This part closes the open front of a spinning wafer-cassette cage (1,800 rpm, water and traces of acid) and lets the cassette in, one way up only. From the spin axis, the cassette's feet slide at 92 mm below, within 49 mm either side, and its top flanges pass up to 79.5 mm above and 88 mm aside; the guides behind have a 2 mm lead-in. Welded to its rear face are guide ends at 94 to 110 mm below and 42 to 51.5 aside, and at 81.5 to 97 above and 82.5 to 92 aside, rod feet reaching 119 mm out on both sides, a 9.5 mm rod 132.5 mm below, and two brackets 103 to 119 mm out at 22° either side of the top; the swing limit is 330 mm, the upper side must lose 930 g·mm for balance, and 150 are needed a year.

The welded members need ground under them from about 103 to 137 mm out, yet the flange corners pass at 118 mm. A round opening for those corners would cut away most of the lower guides' seats. I therefore take a 209.6 mm opening and add four notches with 4 mm corners. Their sills lie 1.2 mm behind the guides' faces, inside the 2 mm lead-in, and their unequal widths refuse an inverted cassette.

The rim is 279.4 mm, just outside the lowest rod, and leaves a 17 mm web at the upper notches. The material is 316L plate, 4.76 mm thick: laser-cut, faced and turned, with opening and holes milled.

Two 4.8 mm holes locate it for welding. Four through holes and four blind drillings, 1.9 mm deep, take 930 g·mm from the upper side; their sideways effects nearly cancel.

The model, in CadQuery:

```python
"""Front ring. Z is the spin axis and +X is up; the front face is Z = 0, and the cage is welded to the rear face."""

from math import cos, radians, sin
import cadquery as cq

CASSETTE_H = 170
CASSETTE_LIFT = 1.5
RIM_CHAMFER = 0.8
RING_D, RING_T, OPENING_D = 279.4, 4.76, 209.6
NOTCH_SIDE, NOTCH_R = 2.5, 4  # the notches lie this far outside the guides' outer faces
NOTCH_SILL = 1.2  # and this far behind their bearing faces: less than the lead-in, so that the cassette slides up it
JIG_HOLE_D, JIG_HOLE_R = 4.8, 116  # two holes locate the ring in the welding fixture
BALANCE_HOLES = [(12.7, 121, 33), (12.7, 121, 65), (6.35, 121, 76.5), (3.2, 116, 197.5)]  # diameter, radius, angle
HOLE_CHAMFER = 0.5
RING_TRIM_D, RING_TRIM_DEPTH, RING_TRIM_R, RING_TRIM_ANGLES = 12.7, 1.9, 129, (271, 278, 285, 292)
LOWER_X = -92
LOWER_Y = 51.5
UPPER_X = LOWER_X + CASSETTE_H + CASSETTE_LIFT
UPPER_Y = 92


def polar(radius, angle):
    return radius * cos(radians(angle)), radius * sin(radians(angle))


RING_HOLES = [(JIG_HOLE_D, polar(JIG_HOLE_R, a)) for a in (0, 180)] + [(d, polar(r, a)) for d, r, a in BALANCE_HOLES]
RING_TRIMS = [polar(RING_TRIM_R, a) for a in RING_TRIM_ANGLES]


def ring_opening():
    opening = cq.Workplane("XY").circle(OPENING_D / 2).extrude(RING_T)
    for x, y in ((UPPER_X, UPPER_Y), (LOWER_X, LOWER_Y)):
        notch = (
            cq.Workplane("XY")
            .center(x / 2, 0)
            .rect(abs(x) + 2 * NOTCH_SILL, 2 * (y + NOTCH_SIDE))
            .extrude(RING_T)
            .edges("|Z")
            .fillet(NOTCH_R)
        )
        opening = opening.union(notch)
    return opening


ring = cq.Workplane("XY").circle(RING_D / 2).extrude(RING_T).edges("%CIRCLE").chamfer(RIM_CHAMFER)
for d, place in RING_HOLES:
    ring = ring.cut(cq.Workplane("XY").pushPoints([place]).circle(d / 2).extrude(RING_T))
ring = ring.cut(cq.Workplane("XY").pushPoints(RING_TRIMS).circle(RING_TRIM_D / 2).extrude(RING_TRIM_DEPTH))
ring = (
    ring.faces("<Z or >Z")
    .edges("%CIRCLE")
    .filter(lambda e: e.radius() < RING_TRIM_D)
    .chamfer(HOLE_CHAMFER)
)

result = ring.cut(ring_opening())
```
